- Joins a toy robot's arm to its body. The arm swings through 266° about the peg's length and spreads 21° about a cross axis. Datum: where the two axes meet; distances run toward the body.
- Body: 6.2 mm bore from 8.6 to 4.95 mm; outside it, a recess 8.6 mm across out to 3.7 mm. The inner face of the wall is at 10.6 mm, where the friction ring's seat opens 8.9 mm across, and can be reached until the body is closed.
- Arm: two bearings of 2.8 mm on the cross axis, from 3.2 to 7.8 mm either side; against an outward pull they bear only from 4.3 mm.
- Friction rings: 6 × 1.5 mm at 9.6 mm in the body; 2.6 × 1 mm at 6 mm either side in the arm.
- Load: 10 g held 53 mm away; a child's pull of 90 N on the arm.
- 200,000 a year; white, as it shows.

A child must not be able to pull the arm off, so the peg is held from inside the body. It enters the bore up to an 8.4 mm collar, and a washer-head screw in its end, 2.3 × 8 mm with a 10 mm washer, bears behind the wall. The peg ends at 10.7 mm, 0.1 mm beyond the wall, so the washer tightens on the peg and the joint still turns.

The 6 mm journal suits the body's friction ring; the two trunnions are 3 mm thick for strength. Peg and trunnions are one moulding in acetal, which slides well and is tough. The screw's pilot hole is 11.5 mm deep and leaves about 2 mm of wall.

At 90 N outward each trunnion carries 45 N about 3 mm from the journal's side. Trunnions of 2.6 mm, which would fit the brief's bearings and rings, would reach 45 × 3 / 1.73 = 78 MPa, above acetal's yield of about 65 MPa. At 3 mm it is 45 × 3 / 2.65 = 51 MPa. The arm's designer is therefore asked to open the bearings from 2.8 to 3.2 mm, and to fit friction rings of 3 × 1 mm in seats 0.4 mm wider across. The 10 g load is only 5 mN·m. The outer end tapers to stay clear inside the arm.

The part in build123d (millimetres):

```python
"""Shoulder peg. About the spread axis, with x pointing away from the body: the brief's distances are -x.
STUB_END, PEG_END and the 33.1 of PEG_COLLAR count from the robot's middle, 38 mm from that axis. It goes into the shell up to its collar; a screw from inside keeps it, and the O-ring on its journal."""

import math
from build123d import *

DRAFT = 1.0
LARGE = dict(d=2.3, pilot=1.8, clear=2.6, boss=4.8, recess=4.8)
LEAD_IN = 0.3
STUB_END = 34.3
SPREAD_X = 38
PEG_D = 6
PEG_END = 27.3
TRUNNION_D = 3
TRUNNION_END = 7.6
PEG_COLLAR = (8.4, 33.1)


def plane(along, level):
    return {"x": Plane.YZ.offset(level), "y": Plane.XZ.offset(-level), "z": Plane.XY.offset(level)}[along]


def outline(*corners):
    """A flat face through corners (u, v) or (u, v, radius)."""
    if sum(a[0] * b[1] - a[1] * b[0] for a, b in zip(corners, corners[1:] + corners[:1])) < 0:
        corners = corners[::-1]
    face = Face(Wire.make_polygon([c[:2] for c in corners]))
    for u, v, *radius in corners:
        if radius and radius[0]:
            face = face.fillet_2d(radius[0], [face.vertices().sort_by_distance((u, v, 0))[0]])
    return face


def cone(at, d, start, end, along="z", draft=DRAFT, tip=None):
    """A round pin of diameter d at start, narrowing by the draft or to the diameter tip."""
    a, b = (plane(along, level).from_local_coords(at) for level in (start, end))
    tip = d - 2 * abs(end - start) * math.tan(math.radians(draft)) if tip is None else tip
    axis = Plane(origin=a, x_dir=plane(along, 0).x_dir, z_dir=b - a)
    return Solid.make_cylinder(d / 2, abs(end - start), axis) if tip == d else Solid.make_cone(d / 2, tip / 2, abs(end - start), axis)


def turned(*corners, axis=Axis.Z):
    """A solid of revolution through corners (radius, height) about z, or (x, radius) about x."""
    return Solid.revolve(Plane.XZ.location * outline(*corners), 360, axis)


def cut(*tools):
    add(list(tools), mode=Mode.SUBTRACT)


def pilot(at, screw, start, end, along="z"):
    return cone(at, screw["pilot"] + 0.04, start, end, along, 0.5)


def peg_pilot():
    return pilot((0, 0), LARGE, PEG_END - SPREAD_X, 0.8, "x")


r, end, (collar, face) = PEG_D / 2, PEG_END - SPREAD_X, PEG_COLLAR
with BuildPart() as peg:
    inner, outer = face - SPREAD_X, STUB_END - SPREAD_X - 0.05
    add(turned((end, 0), (end, r - LEAD_IN), (end + LEAD_IN, r), (inner, r), (inner + 0.05, collar / 2), (outer - 0.05, collar / 2), (outer, r), (0, r), (2.4, 2.2, 1), (2.4, 0), axis=Axis.X))
    add([cone((0, 0), TRUNNION_D, s * 2, s * TRUNNION_END, "y", 0) for s in (-1, 1)])
    cut(peg_pilot())

result = peg.part
```
